Twenty circuits in an indoor distribution board return their current here, on wires of up to 6 mm² each, and one supply core takes it away: 250 A at worst. The part lies on two insulators with M6 threads 202 mm apart; from the midpoint between them, the supply's lug, with an 8.4 mm hole for an M8 bolt, belongs on the top face at x = 125 mm on the same line. Every wire needs a screw terminal of its own, reached from above with the wire coming in from the side, and the joints must stay sound for years without care. The yearly need is 1,200.

All 250 A passes the terminal nearest the lug, so the section left there sets the size. I take copper flat, 20 x 15 mm. A 5.5 mm tunnel and its screw hole leave 165 mm², hence 1.5 A/mm², which keeps the bar cool.

It is sawn to 250 mm, drilled, tapped and tinned, and the tin keeps the joints from oxidising. The twenty tunnels run across the bar at 9 mm pitch, so M4 heads 8 mm wide stand 1 mm apart. Their axes lie 6 mm above the underside, which leaves 6.25 mm of thread over each wire, about nine turns.

The fixing holes are 7 mm for M6, 15.5 mm beyond the last tunnels. The M8 thread for the lug lies 24 mm past one of them and goes through the full 15 mm. The bar ends 12 mm beyond the centres of its outermost holes, and the mouths on top and on the wires' entry side are chamfered 0.3 mm.

CAD program (build123d, mm):

```python
"""Neutral bar."""

from build123d import *

LINK_H = 15
WAY_PITCH = 9
WAY_D = 5.5
WAY_Z = 6
LINK_HOLE, LINK_CHAMFER = 7, 0.3
LINK_END, LINK_LUG = 12, 24  # metal past the last hole; from a fixing hole to the M8 for the lug
NEUTRAL_W, NEUTRAL_WAYS, NEUTRAL_FIXING = 20, 20, 202
ON = (Align.CENTER, Align.CENTER, Align.MIN)
CUT = Mode.SUBTRACT


def way_xs(ways):
    return [WAY_PITCH * (k - (ways - 1) / 2) for k in range(ways)]


width = NEUTRAL_W
ways = NEUTRAL_WAYS
fixing = NEUTRAL_FIXING

with BuildPart() as bar:
    with Locations((LINK_LUG / 2, 0)):
        Box(fixing + LINK_LUG + 2 * LINK_END, width, LINK_H, align=ON)
    with Locations([(x, 0, WAY_Z) for x in way_xs(ways)]):
        Cylinder(WAY_D / 2, width, rotation=(90, 0, 0), mode=CUT)
        Cylinder(4 / 2, LINK_H, align=ON, mode=CUT)
    with GridLocations(fixing, 0, 2, 1):
        Hole(LINK_HOLE / 2)
    with Locations((fixing / 2 + LINK_LUG, 0)):
        Hole(8 / 2)
    mouths = bar.edges().filter_by(GeomType.CIRCLE)
    chamfer(mouths.group_by(Axis.Z)[-1] + mouths.group_by(Axis.Y)[0], LINK_CHAMFER)

result = bar.part
```
